The fixed base of a bench scale has two cross bars and, between them, two lengthwise members that carry the load cell's bed. This part is one of those members.

- The cross bars are 25.4 mm square, of stainless steel 304. Their facing sides are 378.6 apart. The part joins both for good, with no gap that holds water.
- Measured from the base's centre line, the part's axis lies 45 to the side. The bed, 9.5 thick, joins its inner side, flush with the top of the bars.
- Nothing may stand above or below the bars.
- The cell passes on up to 1,400 N before overload stops take over. Both members share it; take it at mid-length.
- The bed should sink less than 0.3 mm below the cross bars.
- Wiped down wet, in food plants.
- Two people carry the whole machine, so weight counts.
- 120 a year.

Each member takes 700 N in the middle of 378.6 mm, a bending moment of 66 N·m. The bars fix the height at 25.4, so the choice is between solid and hollow.

I take square 304 tube of 25.4 with a 2 mm wall. Its second moment is (25.4⁴ − 21.4⁴) / 12 = 17,200 mm⁴, less 800 for the rounded corners, which gives 51 MPa and 0.25 mm of sag with the ends taken as free to turn. Solid bar would be only twice as stiff at more than three times the weight.

The tube is sawn square to 378.6, so that both ends butt against the bars without further work. Welding all round leaves no gap but closes the tube, and hot air inside would blow through the last of the seam. A 3 mm hole in the middle of the underside lets it out. Left open, the hole would let a wet cloth or damp air bring water into a tube that nobody can clean. So once all welding on the base is done and the tube is cold, the hole is welded shut and ground flush. The program draws the tube as it goes to the welder, with the hole open.

The part in CadQuery (millimetres):

```python
"""Base tube. The origin is the tube's own middle, 45 to the side of the base's centre line; x runs along the tube and z up."""

import cadquery as cq

FOOT_X = 202
TUBE = 25.4
TUBE_WALL = 2
TUBE_CORNER = 2.5
TUBE_VENT = 3

LENGTH = 2 * FOOT_X - TUBE
BORE = TUBE - 2 * TUBE_WALL

bore = cq.Workplane("XY").box(LENGTH, BORE, BORE).edges("|X").fillet(TUBE_CORNER - TUBE_WALL)
vent = cq.Workplane("XY").circle(TUBE_VENT / 2).extrude(-TUBE)

result = (
    cq.Workplane("XY")
    .box(LENGTH, TUBE, TUBE)
    .edges("|X")
    .fillet(TUBE_CORNER)
    .cut(bore)
    .cut(vent)  # vent for welding; welded shut and ground flush once the base is welded and cold
)
```
